This gear makes the last step to a servo's output and takes the largest tooth load in the train. Take z up from the underside of the wheel that it carries; mm.
- Wheel: brass, bore 4.5, with a 1.4 thick web. Above the web is a recess 12.4 across, and the wheel's rim ends at z 2.2. The joint must pass 0.52 N m at stall and never work loose.
- Output gear: 41 teeth, module 0.4, 20°, shifted inward by 0.1 module, at 11.22 centres, z -3.85 to -0.45. Tooth load 155 N.
- Turns at 160 rpm on a fixed 1.5 pin, greased.
- Another gear lies below at z -3.85, and a bush 3.2 across above at z 2.4. Keep 0.05 and 0.1 from them.
- Stage ratio about 2.7.
- One per servo, 200,000 a year.

Fifteen teeth give 41/15 = 2.73. At 155 N they need a hard surface, so the pinion is turned and hobbed in 16MnCr5 and case-hardened. The teeth are shifted outward by 0.1 module to match the output gear and thinned by 0.04 for backlash. They are 3.8 long, down to 0.05 above the gear below.

The wheel's torque puts 520/2.25 = 231 N on the joint's rim. A knurled spigot, 4.54 across, presses into the bore by 0.04. Its end is then staked out to 5.3 over the web, so the wheel is trapped between stake and teeth. The spigot stays soft for this.

The staked rim ends at z 1.75, inside the recess. A 3.8 neck goes on to z 2.3 and runs against the bush, so the stake never rubs on it. The bore is 1.52, for 0.02 play on the pin.

The model, in CadQuery:

```python
"""Pinion 3. Teeth below the origin; above it a knurled spigot, whose rim is staked over wheel 3."""

from math import acos, cos, pi, radians, sin, tan
import cadquery as cq


class Teeth:
    """Involute spur teeth."""

    def __init__(self, module, count, shift=0, backlash=0, pressure_angle=20):
        self.module = module
        self.count = count
        self.shift = shift
        self.backlash = backlash
        self.pressure_angle = pressure_angle

    @property
    def pitch_d(self):
        return self.module * self.count

    @property
    def tip_d(self):
        return self.module * (self.count + 2 + 2 * self.shift)

    @property
    def root_d(self):
        return self.module * (self.count - 2.5 + 2 * self.shift)


BACKLASH = 0.04
PINION_3_TEETH = Teeth(0.4, 15, 0.1, BACKLASH)  # to suit the output gear
PRESS = 0.04
RUNNING_PLAY = 0.02
WHEEL_3_T = 2.2
DISH_DEPTH = 0.8
WHEEL_3_BORE_D, PINION_3_L = 4.5, 3.8
STAKE_D, STAKE_T, THRUST_D, THRUST_L = 5.3, 0.35, 3.8, 2.3
STAKE_STOCK_L = STAKE_T * (STAKE_D**2 - THRUST_D**2) / ((WHEEL_3_BORE_D + PRESS) ** 2 - THRUST_D**2)
PIN_D = 1.5
PIN_BORE_D = PIN_D + RUNNING_PLAY


def polar(r, angle):
    return r * cos(angle), r * sin(angle)


def tooth_outline(teeth, z):
    """A gear's section, with one tooth on +x."""
    alpha = radians(teeth.pressure_angle)
    base, root, tip = teeth.pitch_d / 2 * cos(alpha), teeth.root_d / 2, teeth.tip_d / 2
    thickness = teeth.module * (pi / 2 + 2 * teeth.shift * tan(alpha)) - teeth.backlash

    def half_angle(r):
        roll = acos(min(base / r, 1))
        return thickness / teeth.pitch_d + tan(alpha) - alpha - tan(roll) + roll

    foot, step = max(base, root), 2 * pi / teeth.count
    middle = (foot + tip) / 2
    outline = cq.Workplane("XY", origin=(0, 0, z)).moveTo(*polar(root, -half_angle(foot)))
    for at in (k * step for k in range(teeth.count)):
        if foot > root:
            outline = outline.lineTo(*polar(foot, at - half_angle(foot)))
        outline = (
            outline.threePointArc(polar(middle, at - half_angle(middle)), polar(tip, at - half_angle(tip)))
            .threePointArc(polar(tip, at), polar(tip, at + half_angle(tip)))
            .threePointArc(polar(middle, at + half_angle(middle)), polar(foot, at + half_angle(foot)))
        )
        if foot > root:
            outline = outline.lineTo(*polar(root, at + half_angle(foot)))
        outline = outline.threePointArc(polar(root, at + step / 2), polar(root, at + step - half_angle(foot)))
    return outline.close()


staked = True

spigot_d, web = WHEEL_3_BORE_D + PRESS, WHEEL_3_T - DISH_DEPTH
pinion = (
    tooth_outline(PINION_3_TEETH, -PINION_3_L)
    .extrude(PINION_3_L)
    .union(cq.Workplane("XY").circle(THRUST_D / 2).extrude(THRUST_L))
    .union(cq.Workplane("XY").circle(spigot_d / 2).extrude(web if staked else web + STAKE_STOCK_L))
)
if staked:
    pinion = pinion.union(cq.Workplane("XY", origin=(0, 0, web)).circle(STAKE_D / 2).extrude(STAKE_T))

result = pinion.faces(">Z").workplane(origin=(0, 0, 0)).hole(PIN_BORE_D)
```
